Sensor displays with red digits sit inside the closed hand of a clean-room robot. An operator must read them from above without opening it.

- The hand's lid is 3 mm aluminium with an opening of 28 × 68 mm.
- Round the opening, centred on it, the lid has four M3 threads on 42 × 86 mm.
- The displays lie 8 mm below the lid's upper face and fill 22 × 49 mm in the middle of the opening.
- The opening must be covered against dust. There is no pressure on it beyond a finger.
- Sheets are carried beside the hand, so the part should stay low on the lid.
- Two to a robot, 240 a year.

Dark red acrylic lets the red digits through and hides the wiring around them. It is cut by laser, which leaves a smooth, clear edge that needs no polishing, and 240 flat pieces a year need no mould. The laser also leaves stress in the edges and holes, and they would craze when the hand is wiped with alcohol, as is usual in a clean room. The cut panes are therefore annealed at about 80 °C for a few hours and cooled slowly.

The pane lies on top of the lid, so the lid's opening needs no machined step. At 57 × 98 mm it overlaps the opening by 14.5 mm at the sides and 15 mm at the ends. This flat overlap keeps dust out without a gasket. At 3 mm thick it bears a finger over the 28 mm span and stays low.

Acrylic cracks from tight holes and thin edges. The holes are therefore Ø3.8 for M3 screws, which lets the pane shift a little as it warms, and at least 4 mm remains between hole and edge. The corners are rounded 2 mm.

The part in CadQuery (millimetres):

```python
"""Window."""

import cadquery as cq

WINDOW = (57, 98, 3)
WINDOW_SCREWS = (42, 86)

result = (
    cq.Workplane("XY")
    .box(*WINDOW, centered=(True, True, False))
    .edges("|Z")
    .fillet(2)
    .faces(">Z")
    .workplane(origin=(0, 0, WINDOW[2]))
    .rarray(*WINDOW_SCREWS, 2, 2)
    .hole(3.8)
)
```
